The front panel of our heater module carries a small reactor, about 0.4 kg with its axis 46 mm out in front. One per machine, 100 a year.

All positions are from the panel's centre, x right and y up.
- It lies flush in a frame's rebate of 122 × 70 mm, 3.04 mm deep, with 2.5 mm corners. Studs to hold it are welded on its back later.
- The reactor's neck is 36 mm wide and flat. It covers y −38.5 to +21, so its lower end lies on the frame's border. It has four M4 threads at x ±12, y −25 and +10, reached from behind.
- On x = 0 the neck has three connections that must pass to the rear: a 9 mm wire port at y −19, an air fitting 11.5 mm over its corners at y −5, and a detector 12.7 mm over its corners at y +9. They are already on the reactor when it is mounted.

It is the face the customer sees, and it is wiped with alcohol.

A flat plate does this job: 0.4 kg at 46 mm is only 0.18 N m. I use 3.04 mm stainless 304, which fills the rebate's depth, takes the welded studs and polishes well. It is laser-cut, with no bends.

The outline is 121.4 × 69.4 mm with 2.2 mm corners, so the gap to the frame is an even 0.3 mm all round.

Three separate holes would leave almost no metal between the air fitting and the detector, 14 mm apart. One upright slot, 13 mm wide and 41 mm long, passes everything fitted to the neck at once. It clears the detector's corners by 0.15 mm a side, and the neck hides it from the front.

Four 4.5 mm holes take the M4 screws. They leave 3.2 mm of metal beside the slot.

The model, in build123d:

```python
"""Heater panel."""

from build123d import *

PLATE = 3.04
CLEAR = {2.5: 2.9, 3: 3.4, 4: 4.5}
MODULE_W = 130
MODULE_H = 78
BASE_H = 39
SMALL = (MODULE_W, MODULE_H)
PANEL_INSET, PANEL_R = 4.3, 2.2
REACTOR_Z = 33
NECK_SCREWS = [(x, z) for x in (-12, 12) for z in (20, 55)]
WIRE_Z = 26
PROBE_Z = 54
CUT = Mode.SUBTRACT


def panel_outline(size, holes):
    """A plate that fits a frame's rebate, with its holes as (diameter, points)."""
    with BuildSketch() as outline:
        RectangleRounded(size[0] - 2 * PANEL_INSET, size[1] - 2 * PANEL_INSET, PANEL_R)
        for d, points in holes:
            with Locations(*points):
                Circle(d / 2, mode=CUT)
    return outline.sketch


NECK_LIFT = REACTOR_Z - BASE_H - MODULE_H / 2

holes = [(CLEAR[4], [(x, z + NECK_LIFT) for x, z in NECK_SCREWS])]
with BuildPart() as part:
    extrude(panel_outline(SMALL, holes), amount=-PLATE)
    with BuildSketch():  # for the wires, the air fitting and the detector
        with Locations((0, (WIRE_Z + PROBE_Z) / 2 + NECK_LIFT)):
            SlotCenterToCenter(PROBE_Z - WIRE_Z, 13, rotation=90)
    extrude(amount=-PLATE, mode=CUT)

result = part.part
```
